Shelf behind a tray lift: it steadies the lift's two guide rods and carries a sliding bar that holds trays. Datum: the tray's centre; x to the right, y forward, in mm.
- Trays pass up in front, their edge at y = -190.
- Rods of 24.98 at (±100, -260).
- Two slide rails on top, each with M4 screws at x = ±190, y = -285 and -245.
- Stop button box on top: M5 at (-230, -345) and (-150, -345).
- Posts below, welded on: 30 square at (-270, -210) and (270, -214), 20 square at (±170, -200) and (-225 and 210, -295). Also switch strip (153, -260) below, cylinder lug (0, -294) on top.
- A frame plate stands in the way right of x = 230, behind y = -270.
- Loads: 1,200 N upward if the lift overruns; 70 N sideways at each rod.
- Outdoors. 40 a year.

Rods, slides and posts all meet here, so one flat plate keeps them in register. It is 8 mm S235, laser cut, 585 x 186 overall. Eight millimetres gives the M4 threads two diameters and the rods a useful length of bore.

The front edge lies at y = -194, 4 mm clear of a passing tray. On the right the plate stops at x = 220, 10 mm short of the frame plate. Ahead of that a tongue runs on to x = 290 to reach the right-hand post.

The rod holes are reamed to 25, so the rods drop in from above with 0.02 mm of play and their tops stay in line. These holes and the taps are made in a jig after cutting, and masked when the welded frame is coated.

The model, in OpenSCAD:

```openscad
// Rear shelf.

$fn = 96;
eps = 0.01;

SIDES = [-1, 1];
TUBE = 60;
OUTER = 740;
RAIL_X = OUTER - TUBE / 2;
TRAY_Y = 2210;
LIFT_X = -995;
BAY_OUT = -1280;
SHELF_T = 8;
SHELF_EDGE = 194;
MAST_Y = 1950;
MAST_ROD = 25;
MAST_ROD_X = 100;
SLIDE_X = 190;
SLIDE_Y = 245;
SLIDE_SCREWS = [-40, 0];
FITTING_SCREWS = [-40, 40];

left = BAY_OUT - LIFT_X - 10;
right = -RAIL_X - LIFT_X;
edge = -SHELF_EDGE;

function xy(p) = [p[0], p[1]];
function unit(v) = v / norm(v);

// The arc that rounds a square corner p between its neighbours a and b.
function corner(a, p, b) =
    let (u = unit(xy(a) - xy(p)), v = unit(xy(b) - xy(p)), r = p[2], n = $fn / 4)
    [for (i = [0 : n])
        let (t = 90 * i / n)
        xy(p) + r * (u * (1 - sin(t)) + v * (1 - cos(t)))];

// A closed outline with square corners; the third number rounds that corner.
module outline(points) {
    n = len(points);
    polygon([
        for (i = [0 : n - 1])
            each corner(points[(i + n - 1) % n], points[i], points[(i + 1) % n])
    ]);
}

// Holes at points, right through the shelf.
module drill(points, d) {
    for (p = points)
        translate([p[0], p[1], -SHELF_T - eps])
            cylinder(d = d, h = SHELF_T + 2 * eps);
}

difference() {
    translate([0, 0, -SHELF_T])
        linear_extrude(SHELF_T)
            outline([
                [left, -380, 8],
                [right - 65, -380, 8],
                [right - 65, -258, 5],
                [right + 5, -258, 5],
                [right + 5, edge, 3],
                [left, edge, 3]
            ]);
    drill([for (s = SIDES, y = SLIDE_SCREWS) [s * SLIDE_X, y - SLIDE_Y]], 4);
    drill([for (s = SIDES) [s * MAST_ROD_X, MAST_Y - TRAY_Y]], MAST_ROD);
    drill([for (x = FITTING_SCREWS) [-190 + x, -345]], 5);
}
```
